A motor for hazardous rooms may only be used while its markings can be read: type, voltages, gas group, temperature class, certificate number. Please design the plate that carries them.

It mounts on the side of a finned iron frame, on four flat bosses 7 mm across, each with an M2.5 thread 6 deep, at the corners of a rectangle 85 × 40. The bosses stand 0.5 mm proud of the fin tips, and the plate bridges the gaps between them. Pan-head screws 5 mm long hold it.

Expect washing down, solvents and 30 years of rust around it; the frame may reach 135 °C. 3,000 a year.

Markings have to last as long as the motor, so the plate is stainless steel 304, which solvents, washing and 135 °C leave alone. It is laser cut flat: the outline is simple, and 3,000 a year doesn't need a blanking die.

At 94 × 49 it reaches 4.5 past the hole centres on every side, leaving 3 of metal round each hole and nearly the whole face for text. It is 0.8 thick. The 5 mm screws then keep 4.2 of thread in the iron, short of the 6 available, so they clamp before they bottom.

The holes are 2.9 for M2.5, which absorbs the scatter between four drilled bosses. Corners are rounded to 1 and the edges tumbled, so that it doesn't cut a hand that wipes it. A thin coat of paint finishes it.

Stainless steel alone doesn't make the text last: solvents can strip the paint and anything printed on it. So the markings are laser engraved before the plate is fitted, through the paint and 0.1 deep into the steel, and can still be read when the paint has gone. That leaves 0.7 of steel behind them. The program builds the plate without its text, which the laser takes from artwork that carries the certificate number.

The part in FreeCAD (millimetres):

```python
"""Rating plate."""

import FreeCAD as App
import Part
from FreeCAD import Vector

CLEAR = {2.5: 2.9, 4: 4.5, 5: 5.5, 6: 6.6}
PLATE = (94, 49, 0.8)
PLATE_HOLES = (85, 40)


def grid(size, x=0):
    return [(x + i * size[0] / 2, j * size[1] / 2) for i, j in ((1, 1), (-1, 1), (-1, -1), (1, -1))]


plate = Part.makeBox(*PLATE, Vector(-PLATE[0] / 2, -PLATE[1] / 2, 0))
corners = [e for e in plate.Edges if e.BoundBox.ZLength > PLATE[2] / 2]
plate = plate.makeFillet(1, corners)

holes = [Part.makeCylinder(CLEAR[2.5] / 2, PLATE[2] + 2, Vector(x, y, -1)) for x, y in grid(PLATE_HOLES)]
plate = plate.cut(holes)
# Once the plate is painted, its markings are laser engraved 0.1 deep into the steel of the upper face, from their own artwork.

result = plate
Part.show(result)
```
